- Inner case of a stackable detector, 1,500 a year. It carries the stack and houses mains supply, board and optics; it must be earthed.
- Datum (mm): x middle, y front, z bench.
- Stands on ribs at z 6. Base (below z 15.5) and top cover (above z 124.5) have rear walls from y 427.5.
- Lid: flanges outside x ±155, bends starting at z 135.5, screws at y 110 and 380, z 128.
- Front wall: y 75, but y 64 left of x −76; side screws y 86, z 62 and 104.
- Floor: supply at (−10, 360), holes 105 × 77; power switch, screws at (−138.5, 104), (−138.5, 112); board posts (−36, 302), (−36, 418), (71, 302), (71, 400), (144, 302), (144, 385).
- Rear: C14 at x −126, z 38. Blanking plate at x −76, z 74, screws 56 apart. On the board, z 58.6: RJ45 x −18, 3, 23; D-sub 53, 88; BNC 114, 134.
- Fan, 60 square: left, y 325, z 88. Lamp air: right, y 155, z 78.
- 300 N above, through feet at x ±140, y 85 and 418.

The stack's load should go through steel, so floor, sides and rear wall are one 1 mm sheet, laser-cut and folded. Stainless 430 needs no coating, which leaves bare metal for the earth studs.

The side walls end at z 135.5, where the lid's bends start, 1 mm below its flat. They meet the bends only where these are still upright, so the four lid screws hold up its edges. Each foot brings 300 / 4 = 75 N. The feet stand a little beyond the screws, so a screw takes up to 80 N and presses on the 1 mm sheet with 80 / (3 × 1) = 27 N/mm², which is little for steel. Even a 40 mm strip of wall, 130 mm high, buckles only at π² × 200,000 × (40 / 12) / 130² = 390 N.

Folding leaves the rear corners open. The sides therefore turn in 12 mm behind the rear wall and are screwed to it. These flanges run only from z 16.5 to 123.5, because the rear walls of base and top cover are in the way beyond.

The air slots at fan and lamp are 4.5 mm wide, too narrow for a finger. The BNC holes have a flat, so the sockets can't turn when a plug is twisted. At the front left, the floor runs forward to y 64 to close the case under the stepped front wall.

The part in build123d (millimetres):

```python
"""Case."""

from math import cos, radians, sin, tan
from build123d import *

HEIGHT = 140
WALL = 2.5
BAND = (16.5, 123.5)  # z of the flanges behind the rear wall
BUTTON_X = -138.5
SWITCH_Y = 92
SWITCH_HOLES = (12, 20)
SHEET, CASE_X, CASE_Y, CASE_Z = 1, 155, (75, 427), (6, HEIGHT - WALL)
FLOOR = CASE_Z[0] + SHEET
STEP_X = (-76, -65)
STEP_Y = 64
CLINCH_D = 4.2
M3_CLEAR = 3.4
WALL_SCREWS, LID_SCREWS = ((86, 62), (86, 104)), ((110, 128), (380, 128))  # y, z
REAR_FLANGE, REAR_Y, REAR_SCREWS = 12, CASE_Y[1] + 0.04, [(x, z) for x in (-147, 147) for z in (38, 112)]
MAINS_TIE = (-118, 370)
INLET, INLET_CUT = (-126, 38), (27.5, 32)
BLANK, BLANK_PITCH, LAMP_SLOTS = (-76, 74), 56, (-32, -38)
FAN_Y = 325
FAN_Z = 88
FAN_PITCH = 50
SUPPLY = (-10, 360)
SUPPLY_HOLES = (105, 77)
EARTH = (-120, 305)
OPTICS_EARTH = (105, 110)
BOARD_T = 1.6
POST_H = 50
POSTS = ((-36, 302), (-36, 418), (71, 302), (71, 400), (144, 302), (144, 385))
BOARD_Z = FLOOR + POST_H
RJ45_X, DSUB_X, BNC_X = (-18, 3, 23), (53, 88), (114, 134)  # LAN and two CAN; remote and serial; analogue outputs
DSUB_H = 12.5
JACK_PITCH = 25
BNC_H = 14
BNC_D = 12.7
BNC_FLAT = 5.5
DSUBS, BNCS = ([(x, BOARD_Z + BOARD_T + h / 2) for x in row] for row, h in ((DSUB_X, DSUB_H), (BNC_X, BNC_H)))
JACK_SCREWS = [(x + hand * JACK_PITCH / 2, z) for x, z in DSUBS for hand in (-1, 1)]
CELL_X, FACE_Y, BEAM_Z, CELL_REACH = -28, 77, 78, 30
ARM = 80
DEVIATION = 60
CONJUGATE = 25


def polar(start, length, angle):
    return start[0] + length * cos(radians(angle)), start[1] + length * sin(radians(angle))


def corners(middle, w, h):
    return [(middle[0] + i * w / 2, middle[1] + j * h / 2) for i in (-1, 1) for j in (-1, 1)]


def about(middle, size):
    return middle - size / 2, middle + size / 2


SAMPLE = (CELL_X, FACE_Y + CELL_REACH)
GRATINGS = (polar(SAMPLE, ARM, 0), polar(SAMPLE, 2 * CONJUGATE + ARM, 90))
MIRROR = polar(GRATINGS[0], ARM - CONJUGATE, 180 - DEVIATION)
CUT = Mode.SUBTRACT


def level(z):
    return Plane.XY.offset(z)


def front(y):
    """Sketch plane in x and z; depths count toward the viewer."""
    return Plane.XZ.offset(-y)


def side(x):
    return Plane.YZ.offset(x)


def outline(points, r=0):
    with BuildSketch() as sketch:
        Polygon(*points, align=None)
        if r:
            fillet(sketch.vertices(), r)
    return sketch.sketch


def rect(u, v, r=0):
    (u0, u1), (v0, v1) = sorted(u), sorted(v)
    return outline([(u0, v0), (u1, v0), (u1, v1), (u0, v1)], r)


def discs(d, *points):
    with BuildSketch() as sketch:
        with Locations(*(points or [(0, 0)])):
            Circle(d / 2)
    return sketch.sketch


def slots(middle, length, count, width=3, pitch=6):
    with BuildSketch() as sketch:
        with Locations(middle), GridLocations(pitch, 0, count, 1):
            SlotOverall(length, width, rotation=90)
    return sketch.sketch


def prism(sketch, plane, depth, draft=0):
    """A sketch extruded from a plane, narrowing by the draft."""
    with BuildPart() as solid:
        extrude(sketch, abs(depth), dir=(0, 0, 1), taper=draft)
        if depth < 0:
            mirror(about=Plane.XY, mode=Mode.REPLACE)
    return plane.location * solid.part


def folded(points, plane, length):
    """Sheet along a middle line, with an inside radius of one thickness."""
    with BuildSketch() as section:
        with BuildLine():
            FilletPolyline(*points, radius=1.5 * SHEET)
        trace(line_width=SHEET)
    return prism(section.sketch, plane, length)


def step_tab(z):
    """Closes the case under the front wall's step."""
    x = 5 - CASE_X
    return prism(outline([(x, STEP_Y), (STEP_X[0], STEP_Y), (STEP_X[1], CASE_Y[0]), (x, CASE_Y[0])]), level(z), SHEET)


def blank_screws():
    return [(x, BLANK[1]) for x in about(BLANK[0], BLANK_PITCH)]


def dee(w, h, r):
    """Outline of a D-sub, whose sides lean 10 degrees."""
    lean = h * tan(radians(10))
    return outline([((lean - w) / 2, -h / 2), ((w - lean) / 2, -h / 2), ((w + lean) / 2, h / 2), ((-w - lean) / 2, h / 2)], r)


def bnc_bush(play=0):
    return discs(BNC_D + 2 * play) & rect(about(0, 2 * BNC_D), (-BNC_FLAT - play, BNC_D))


def rear_openings():
    z = BOARD_Z + BOARD_T
    with BuildSketch() as openings:
        add(rect(about(INLET[0], INLET_CUT[0]), about(INLET[1], INLET_CUT[1]), 1))  # IEC 60320 C14
        with Locations(BLANK):
            add(outline([(-19, -9), (19, -9), (22, 9), (-22, 9)], 4))
        add(discs(M3_CLEAR, *blank_screws()))
        for x in LAMP_SLOTS:
            add(slots((x, z + 7), 16, 1))
        add([rect(about(x, 17), (z - 0.5, z + 15.5), 0.5) for x in RJ45_X])
        with Locations(*DSUBS):  # IEC 60807-3 cut-out for rear mounting
            add(dee(19.7, 11.4, 3.3))
        add(discs(3.1, *JACK_SCREWS))
        with Locations(*BNCS):  # the flat takes the bayonet's twist
            add(bnc_bush(0.1))
        add([slots((INLET[0], 78), 24, 6, pitch=5.5), slots((60, 32), 22, 24), discs(CLINCH_D, *REAR_SCREWS)])
    return openings.sketch


x, z, top, rear = CASE_X - SHEET / 2, CASE_Z[0] + SHEET / 2, CASE_Z[1] - SHEET, CASE_Y[1] - SHEET / 2
with BuildPart() as case:
    add(folded([(-x, top - SHEET), (-x, z), (x, z), (x, top - SHEET)], front(CASE_Y[0]), CASE_Y[0] - CASE_Y[1] + 3))
    add(folded([(rear - 10, z), (rear, z), (rear, top)], side(3 - CASE_X), 2 * CASE_X - 6))
    for hand in (-1, 1):  # the side walls turn in behind the rear wall
        add(folded([(hand * x, rear - 10), (hand * x, REAR_Y + SHEET / 2), (hand * (CASE_X - REAR_FLANGE), REAR_Y + SHEET / 2)], level(BAND[0]), BAND[1] - BAND[0]))
    add(prism(discs(M3_CLEAR, *REAR_SCREWS), front(REAR_Y), -SHEET), mode=CUT)
    add(step_tab(CASE_Z[0]))
    add(prism(rear_openings(), front(CASE_Y[1]), SHEET), mode=CUT)
    add(prism(discs(M3_CLEAR, *WALL_SCREWS) + discs(CLINCH_D, *LID_SCREWS), side(-CASE_X), 2 * CASE_X), mode=CUT)
    with BuildSketch(side(-CASE_X)):  # fan grille
        add([slots((FAN_Y, FAN_Z), 40, 8, 4.5, 6.5), discs(5.2, *corners((FAN_Y, FAN_Z), FAN_PITCH, FAN_PITCH))])
    with BuildSketch(side(CASE_X - SHEET)):  # the air that cools the lamp leaves here
        add([slots((MIRROR[1], BEAM_Z), 40, 10, 4.5, 6.5), discs(4, OPTICS_EARTH)])
    with BuildSketch(level(CASE_Z[0])):
        add(discs(M3_CLEAR, *POSTS, *corners(SUPPLY, *SUPPLY_HOLES), *[(BUTTON_X, SWITCH_Y + y) for y in SWITCH_HOLES]))
        add([discs(4, EARTH), slots(MAINS_TIE, 7, 2, 2.5, 7)])
    extrude(amount=SHEET, mode=CUT)

result = case.part
```
